- Job: stiffen the throat side of a band saw's welded column and carry the upper wheel housing into it.
- Datum: x = 0 on the column's flat side face, y = 0 on the front of the housing's back wall, z = 0 on the lower deck.
- The housing joins from z = 436 to its roof's underside at z = 858.5.
- A cross tube, 40 deep (y = -40 to 0) and 50 high, butts against the part at x = 17, z = 652.
- The blade's cover lies in front of y = -53. Nothing may stand beyond x = 17, or the throat shrinks.
- Load: 1,764 N of blade tension, 185 mm from the column's face.
- Dry, dusty workshop; 1,500 a year.

The blade load puts 1,764 N x 0.185 m = 326 N m into the joint. Spread over the housing's 422 mm height, that is a couple of about 770 N, so the part should offer long seams rather than a few strong points.

I fold a U from 2 mm S235, 17 x 53 mm outside, with its open side towards the column. Welded on, it closes into a box with the column's face. A flat strip of the same sheet would add little depth.

The 53 mm web fills the width between the blade's cover and the back wall, and gives the 40 mm cross tube a broad face to butt against. The part runs the full 858.5 mm from deck to roof in one piece, so the stiffening does not stop at the housing's floor.

Laser cutting and two straight bends need no special tool.

The part in OpenSCAD (millimetres):

```openscad
// Column stiffener, drawn from the machine's origin: the brief's datum lies at x = -160, y = -17, z = 943.

$fn = 96;

WALL = 2.5;
TUBE_WALL = 2;
BACK_IN = -17;
COLUMN_X = -160;
HEAD_TOP = 1804;
DECK_Z = 943;
THROAT_X = -143;
CHANNEL_BACK = -70;

// Area inside the bends, its corners at the bend centres; it runs past the open side.
module core(t) {
    translate([COLUMN_X - t, CHANNEL_BACK + 2 * t])
        square([THROAT_X - COLUMN_X - t, BACK_IN - CHANNEL_BACK - 4 * t]);
}

// Section of a sheet of thickness t, bent into a channel with inside radius t.
module folded(t) {
    intersection() {
        difference() {
            offset(r = 2 * t) core(t);
            offset(r = t) core(t);
        }
        // Trim the flanges at the column
        translate([COLUMN_X, CHANNEL_BACK - t])
            square([THROAT_X - COLUMN_X + t, BACK_IN - CHANNEL_BACK + 2 * t]);
    }
}

translate([0, 0, DECK_Z])
    linear_extrude(height = HEAD_TOP - WALL - DECK_Z)
        folded(TUBE_WALL);
```
